- Shroud and mount of a small underwater thruster; 160 a year.
- Datum: propeller axis, z 0 at the inlet, water flowing toward +z.
- Propeller: 76 mm across, hub 40 mm; hub ends at z 28, its screw heads 1.7 mm further.
- Motor carrier, put in from the inlet: four feet 90° apart, 8 mm wide, reaching 43.8 mm radius, z 1.5 to 10. Each takes a radial 2.9 mm screw from outside at z 6.
- Vehicle plate: flat, 52 mm from the axis, four M3 screws on a 19 mm square centred at z 23.5, in line with one foot.
- Half of the ducts stand, outlet up, in a 102 mm round opening with a notch 36 mm wide for the pad. The others lie on their side, pad down.
- Thrust: 51 N ahead, 40 N astern.
- No trapped air down to 50 m, in fresh and brackish water.

Thrust reaches the plate 52 mm off axis, a moment of 2.65 N·m. Over screws 19 mm apart that is 70 N on each of two. Bare plastic threads would wear with repeated changes, so the 28 mm square pad has holes for heat-set M3 inserts.

The throat is 78 mm, 1 mm clear of the blade tips. A rounded lip leads the water in, and the bore widens to 87 mm at the outlet. Outside, 98 mm leaves 2 mm a side in the round opening.

Behind the hub a tail cone starts at z 31 and closes the wake. Four vanes, 2.6 mm thick, hold it and run on as ribs.

Printed PA12 makes duct, vanes, cone and pad in one piece, with hollow walls of 1.6 mm. Vents of 2.5 mm let the hollows flood and drain. In a duct that lies pad down, the ring's hollow rises to 47.4 mm above the axis, and the foot's pocket there opens it only to 44 mm, which alone would keep about 2 ml of air in the crown. So one more vent goes through the outer skin opposite the pad, at z 15, just behind the foot's screw seat; the air leaves by it as the duct goes under. The loose powder leaves mostly by the feet's pockets, each of which breaks into the ring's hollow with some 60 mm² against a vent's 5 mm², and by the cone's open end toward the hub; the ring must still be blown out between the pockets.

Four pockets, open toward the inlet, take the motor carrier's feet.

The model, in CadQuery:

```python
"""Duct."""

import math

import cadquery as cq

INSERT_D, INSERT_L = 4, 5  # M3 heat-set insert
DUCT_L = 42
DUCT_R = 49
THROAT_R = 39
OUTLET_R = 45.5
OUTLET_BORE_R = 43.5
HUB_R = 20
DUCT_WALL, VENT_D, VENT_Z, CROWN_VENT_Z = 1.6, 2.5, 34, 15  # ring and tail cone are hollow; vents let their water drain and, with the outlet up or the pad down, their air out
TAIL_Z = (31, 67)
TAIL_WAIST, VANE_T, DUCT_SEAM_Z, DUCT_SEAM = (13, 52), 2.6, 11.5, 0.5
TAIL_RIB = [(18, 40), (22, 40), (14.5, 52), (3, 64.5), (12, 52), (15.5, 46.5)]  # radius and z
PAD_X, PAD_W, PAD_Z, PAD_PITCH = 52, 28, 23.5, 19  # four M3 on a 19 mm square
ARM_FOOT_W = 8
ARM_R = 43.8
ARM_Z = (1.5, 10)
ARM_SCREW_Z = 6
ARM_SCREW_SEAT = 46.3


def bow(upright, end):
    """The middle of the arc between two points that is parallel to the axis at the first."""
    dx, dz = end[0] - upright[0], end[1] - upright[1]
    r = (dx**2 + dz**2) / (2 * dx)
    mx, mz = dx / 2 - r, dz / 2
    scale = abs(r) / math.hypot(mx, mz)
    return (upright[0] + r + mx * scale, upright[1] + mz * scale)


def rod(x, z, radius, length):
    """A cylinder that runs from x along +x."""
    return cq.Workplane("YZ", origin=(x, 0, z)).circle(radius).extrude(length)


def turned(part, angle):
    return part.rotate((0, 0, 0), (0, 0, 1), angle)


inlet = (44.5, 0.4)
outlet, outlet_bore = (OUTLET_R, DUCT_L), (OUTLET_BORE_R, DUCT_L)
inner_r, outer_r = THROAT_R + DUCT_WALL, DUCT_R - DUCT_WALL
ring = (
    cq.Workplane("XZ")
    .moveTo(*inlet)
    .threePointArc((47.6, 1), (DUCT_R, 4))
    # a shallow groove behind the inlet's rim; there is no joint here
    .lineTo(DUCT_R, DUCT_SEAM_Z - DUCT_SEAM)
    .lineTo(DUCT_R - DUCT_SEAM, DUCT_SEAM_Z - DUCT_SEAM)
    .lineTo(DUCT_R - DUCT_SEAM, DUCT_SEAM_Z + DUCT_SEAM)
    .lineTo(DUCT_R, DUCT_SEAM_Z + DUCT_SEAM)
    .threePointArc(bow((DUCT_R, 12), outlet), outlet)
    .lineTo(*outlet_bore)
    .threePointArc(bow((THROAT_R, 24), outlet_bore), (THROAT_R, 24))
    .lineTo(THROAT_R, 12)
    .threePointArc(bow((THROAT_R, 12), inlet), inlet)
    .close()
    .moveTo(inner_r, 26)
    .lineTo(inner_r, 12)
    .threePointArc(bow((inner_r, 12), (45.6, 2)), (45.6, 2))
    .lineTo(outer_r, 4)
    .lineTo(outer_r, 12)
    .threePointArc(bow((outer_r, 12), (45.2, 35)), (45.2, 35))
    .lineTo(42.6, 35)
    .close()
    .revolve(360, (0, 0, 0), (0, 1, 0))
)

# tail cone
hollow = (TAIL_WAIST[0] - DUCT_WALL, TAIL_WAIST[1] - DUCT_WALL / 2)
hub, hub_bore = (HUB_R, TAIL_Z[0]), (HUB_R - DUCT_WALL, TAIL_Z[0])
tail = (
    cq.Workplane("XZ")
    .moveTo(*hub)
    .threePointArc(bow(hub, TAIL_WAIST), TAIL_WAIST)
    .lineTo(2, TAIL_Z[1])
    .lineTo(0, TAIL_Z[1])
    .lineTo(0, TAIL_Z[1] - DUCT_WALL)
    .lineTo(*hollow)
    .threePointArc(bow(hub_bore, hollow), hub_bore)
    .close()
    .revolve(360, (0, 0, 0), (0, 1, 0))
)
duct = ring.union(tail)

# vanes, which run on as ribs up the tail cone
vane = (
    cq.Workplane(cq.Plane(origin=(18.5, 0, DUCT_L - 5.5), xDir=(0, 0, 1), normal=(1, 0, 0)))
    .slot2D(9, VANE_T)
    .extrude(25.2)
)
rib = cq.Workplane("XZ").polyline(TAIL_RIB).close().extrude(VANE_T / 4, both=True)
for k in range(4):
    duct = duct.union(turned(vane, 45 + 90 * k)).union(turned(rib, 45 + 90 * k))

pad = (
    cq.Workplane("YZ", origin=(PAD_X, 0, PAD_Z))
    .rect(PAD_W, PAD_W)
    .extrude(OUTLET_BORE_R - PAD_X)
    .edges("|X")
    .fillet(4.5)
)
pad_holes = (
    cq.Workplane("YZ", origin=(PAD_X, 0, PAD_Z))
    .rarray(PAD_PITCH, PAD_PITCH, 2, 2)
    .circle(INSERT_D / 2)
    .extrude(-(INSERT_L + 1.5))
)
duct = duct.union(pad).cut(pad_holes)

arm_boss = rod(ARM_R, ARM_SCREW_Z, 4.3, ARM_SCREW_SEAT - ARM_R + 1.5)
arm_slot = cq.Workplane("XY", origin=(ARM_R + 0.2 - 10, 0, ARM_Z[1] - 12)).box(
    10, ARM_FOOT_W + 0.6, 12, centered=(False, True, False)
)
arm_screw = rod(ARM_SCREW_SEAT - 3, ARM_SCREW_Z, 1.6, 3)
arm_screw_head = rod(ARM_SCREW_SEAT, ARM_SCREW_Z, 3, 4)
vent = rod(THROAT_R, VENT_Z, VENT_D / 2, 4.5)
for k in range(4):
    duct = duct.union(turned(arm_boss, 90 * k))
    for tool in (arm_slot, arm_screw, arm_screw_head, vent):
        duct = duct.cut(turned(tool, 90 * k))

# with the outlet up, at the top of the wall's hollow, and of the tail cone's; the last, with the pad down, at the wall's crown
tail_vent = cq.Workplane("XY", origin=(0, 0, TAIL_Z[1])).circle(VENT_D / 2).extrude(-4.5)
crown_vent = rod(-DUCT_R, CROWN_VENT_Z, VENT_D / 2, 4.5)
duct = duct.cut(tail_vent).cut(crown_vent)

result = duct
```
